A lift truck's upright hydraulic cylinder stands on its foot and needs steadying near its top. The same piece holds the fixed ends of the two lifting chains.

Datum: cylinder axis, x towards the forks, y across.
- Cylinder: 60 mm outside, lowered in from above.
- Steel wall, 12 thick, its face at x = -47. It has openings 180 wide and 30 high above and below this piece, which leave a strip 22 high between them.
- Chain anchors: M12 shanks at x = -34, y = ±54, each pulling up with 7.75 kN at worst.
- The lift carriage passes at x = 14 where |y| is 38 to 54. Further out its leads pass, at x = 8 up to |y| = 77 and at x = -3 beyond. On the side of negative y their energy chain and its end bracket pass too, from x = -40, where |y| is 123.5 or more. Within |y| = 38 it passes at x = 41.
- Indoors, dry. 1,000 a year.

Everything here lies in one plane, so a flat plate welded to the wall does both jobs. It is laser cut from 20 mm S355.

The wall is solid only beyond 90 mm from the middle, so the plate works as a beam between those places. Each chain pulls 36 mm inside them: 7.75 kN x 36 = 279 N m. The weakest section is beside the cylinder, where 16.5 mm of plate is left behind the hole and 7.5 in front. Together with the wall's strip that gives about 115 MPa.

The hole is 61 mm, so the tube drops through and is still held within 0.5 mm a side. The anchors get 13.5 mm holes. The edge along the wall is 250 mm long and reaches solid steel at both ends.

In front, the plate narrows to a nose 70 wide that ends at x = 38. Outside the nose it stops at x = 11 and slopes back, clear of carriage and leads. The energy chain's bracket passes the slope near the wall with 2 mm to spare.

CAD program (CadQuery, mm):

```python
"""Cylinder guide. Steadies the cylinder's top and holds the chains' fixed ends."""

import cadquery as cq

CLEAR = {3: 3.4, 4: 4.5, 5: 5.5, 6: 6.6, 8: 9, 10: 11, 12: 13.5, 16: 17.5}  # ISO 273, medium
SIDES = (-1, 1)
RAIL_X = 307
RAM_X = 354
TUBE_D = 60
CHAIN_Y = 54
CHAIN_R = 34
GUIDE_T = 20


def mirrored(half):
    """The corners of an outline that is symmetric about its first axis."""
    return [*half, *((a, -b) for a, b in reversed(half))]


plate = (
    cq.Workplane("XY")
    .polyline(mirrored([(RAIL_X - RAM_X, 125), (-20, 110), (8, 50)]))
    .close()
    .extrude(GUIDE_T)
)
collar = cq.Workplane("XY").circle(42).extrude(GUIDE_T)
limits = (
    cq.Workplane("XY")
    .polyline(mirrored([(-60, 130), (11, 130), (11, 35), (38, 35)]))
    .close()
    .extrude(GUIDE_T)
)
bore = cq.Workplane("XY").circle(TUBE_D / 2 + 0.5).extrude(GUIDE_T)
holes = (
    cq.Workplane("XY")
    .pushPoints([(-CHAIN_R, side * CHAIN_Y) for side in SIDES])
    .circle(CLEAR[12] / 2)
    .extrude(GUIDE_T)
)

guide = plate.union(collar).intersect(limits).cut(bore).cut(holes)

result = guide
```
